Design the shaft of a 2.6 kW motor that turns at 30,000 rpm and gives 0.83 Nm. Stations are in mm from the rear bearing's rear face, forward positive.

- Bearings 15 × 32 × 9 at 0 to 9 and 111 to 120, inner rings 20.3 across. The rear one goes on from behind, the front one from ahead. Each is held by an M15 × 1 nut, 7 long.
- Rotor stack, bore 20, at 27 to 97, fitted hot at 300 °C from behind. At each end it has a ring of bore 25, 5 long. An M20 × 1 nut, 11.5 long, backs it up from behind.
- Coupling hub, bore 10, at 129 to 140, fitted hot, with two opposed M4 set screws at 134.5.

The rotor must stay tight when hot and at full speed. The inside of the motor is dry. We build 100 a year.

At 30,000 rpm the shaft must run true, so both journals, their shoulders and the rotor seat are ground in one holding. It is turned from heat-treated 42CrMo4 bar, 147.5 mm long, with centre holes at both ends.

The rotor seat is 20.04 mm. At 300 °C the rotor's bore grows by about 0.06, so it slides on and then grips. It stops against a 24 mm collar, which fits inside the 25 mm end ring. Behind the seat is the M20 thread, and behind that the body drops to 18.8, so the nut passes over it. The same 18.8 makes the bearing shoulder, below the rings' 20.3.

The journals are 15.003 mm and stop 0.5 short of each bearing's outer face, so the nuts press on the rings and not on the shaft.

The front stub is 10.02 mm for the hub, with flats 9 across for its screws. At the 9.4 mm grinding relief, 0.83 Nm gives only 5 MPa.

CAD program (CadQuery, mm):

```python
"""Motor shaft, drawn along Z from its rear end, which lies 8 behind the rear bearing's rear face, the brief's datum.

X_... are stations along the same axis, forward positive, but their zero lies 190 ahead of that datum.
"""

from math import radians, tan
import cadquery as cq

EDGE = 0.3  # broken edge
LEAD = 0.5  # lead-in on seats and spigots
JOURNAL_PRESS = 0.003  # inner rings, which locknuts clamp; each is paired with its journal by the bore marked on it, as the fit adds to the preload
HUB_SHRINK = 0.02  # the coupling's hubs on their stubs
ROTOR_SHRINK = 0.04  # half of it is left with the worst sizes, hot and at full speed
RELIEF_W, RELIEF_DEPTH = 1.6, 0.3  # run-out of the grinding wheel at a shoulder
CENTRE_D = 4  # 60 degree centre holes
CENTRE_L = CENTRE_D / 2 / tan(radians(30))
THREAD_RELIEF_W, THREAD_RELIEF_DEPTH = 2.0, 0.8

# Hybrid angular-contact spindle bearing 7002
BEARING_BORE, BEARING_W = 15, 9
JOURNAL_D = BEARING_BORE + JOURNAL_PRESS
SHAFT_BODY_D = 18.8  # an M20 x 1 nut passes over it
X_FIXED_BEARING, X_LOOSE_BEARING = -79, -190
X_FIXED_END, X_LOOSE_END = X_FIXED_BEARING + BEARING_W, X_LOOSE_BEARING + BEARING_W
NUT_T = 7
OVERHANG = 0.5  # of an inner ring over its journal, so that the nut bears on the ring
HUB_L = 11
HUB_BORE = 10
JAW_GAP = 12
STUB_FLATS = 9
STUB_FLAT_L = 6
X_TOOL_HUB = -27
X_MOTOR_HUB = X_TOOL_HUB - 2 * HUB_L - JAW_GAP
X_MOTOR_FLATS = X_MOTOR_HUB + HUB_L / 2
STUB_D, STUB_L = HUB_BORE + HUB_SHRINK, HUB_L - 0.5
STACK_L = 70
X_STACK = -163
X_STACK_END = X_STACK + STACK_L
ROTOR_BORE = 20
ROTOR_COLLAR_D, ROTOR_COLLAR_L = 24, 8
ROTOR_NUT_L = 11.5  # backs up the shrink fit
X_ROTOR_THREAD, X_ROTOR_SEAT = X_STACK - ROTOR_NUT_L - 1, X_STACK + OVERHANG
X_FIXED_JOURNAL, X_LOOSE_JOURNAL = X_FIXED_END - OVERHANG, X_LOOSE_BEARING + OVERHANG
X_MOTOR_SHAFT = X_LOOSE_BEARING - NUT_T - 1
X_SHAFT_END = X_MOTOR_HUB + STUB_L

# (diameter, station where it ends), from the rear face forward
STEPS = [
    (BEARING_BORE, X_LOOSE_JOURNAL - THREAD_RELIEF_W),
    (BEARING_BORE - 2 * THREAD_RELIEF_DEPTH, X_LOOSE_JOURNAL),
    (JOURNAL_D, X_LOOSE_END),
    (SHAFT_BODY_D, X_ROTOR_THREAD),
    (ROTOR_BORE, X_ROTOR_SEAT - THREAD_RELIEF_W),
    (ROTOR_BORE - 2 * THREAD_RELIEF_DEPTH, X_ROTOR_SEAT),
    (ROTOR_BORE + ROTOR_SHRINK, X_STACK_END),
    (ROTOR_COLLAR_D, X_STACK_END + ROTOR_COLLAR_L),
    (SHAFT_BODY_D, X_FIXED_BEARING),
    (JOURNAL_D, X_FIXED_JOURNAL),
    (BEARING_BORE - 2 * THREAD_RELIEF_DEPTH, X_FIXED_JOURNAL + THREAD_RELIEF_W),
    (BEARING_BORE, X_MOTOR_HUB),
    (STUB_D, X_SHAFT_END),
]
# chamfers other than EDGE, by (diameter, station)
LEADS = {(BEARING_BORE, X_MOTOR_SHAFT): 0.7, (BEARING_BORE, X_MOTOR_HUB): 0.7, (STUB_D, X_SHAFT_END): LEAD}
# (root diameter, from, to)
GROOVES = [
    (BEARING_BORE - 2 * RELIEF_DEPTH, X_LOOSE_END - RELIEF_W, X_LOOSE_END),
    (ROTOR_BORE - 2 * RELIEF_DEPTH, X_STACK_END - RELIEF_W, X_STACK_END),
    (BEARING_BORE - 2 * RELIEF_DEPTH, X_FIXED_BEARING, X_FIXED_BEARING + RELIEF_W),
    (HUB_BORE - 2 * RELIEF_DEPTH, X_MOTOR_HUB, X_MOTOR_HUB + RELIEF_W),
]


def z(station):
    return station - X_MOTOR_SHAFT


def contour():
    """(radius, z) along the outside, with a chamfer on every outer corner."""
    points = []
    start = X_MOTOR_SHAFT
    for k, (d, end) in enumerate(STEPS):
        before = STEPS[k - 1][0] if k else 0
        after = STEPS[k + 1][0] if k + 1 < len(STEPS) else 0
        if d > before:
            cut = LEADS.get((d, start), EDGE)
            points += [(d / 2 - cut, z(start)), (d / 2, z(start) + cut)]
        else:
            points.append((d / 2, z(start)))
        if d > after:
            cut = LEADS.get((d, end), EDGE)
            points += [(d / 2, z(end) - cut), (d / 2 - cut, z(end))]
        else:
            points.append((d / 2, z(end)))
        start = end
    return points


# the half section, with the centre holes at both ends
length = z(X_SHAFT_END)
section = [
    (0, CENTRE_L),
    (CENTRE_D / 2, 0),
    *contour(),
    (CENTRE_D / 2, length),
    (0, length - CENTRE_L),
]
shaft = cq.Workplane("XZ").polyline(section).close().revolve(360, (0, 0, 0), (0, 1, 0))

for root, start, end in GROOVES:
    ring = (
        cq.Workplane("XY", origin=(0, 0, z(start)))
        .circle(ROTOR_COLLAR_D)
        .circle(root / 2)
        .extrude(end - start)
    )
    shaft = shaft.cut(ring)

# two opposed flats on the stub
flats = (
    cq.Workplane("XY", origin=(0, 0, z(X_MOTOR_FLATS)))
    .pushPoints([(STUB_FLATS, 0), (-STUB_FLATS, 0)])
    .box(STUB_FLATS, 2 * STUB_FLATS, STUB_FLAT_L)
)
result = shaft.cut(flats)
```
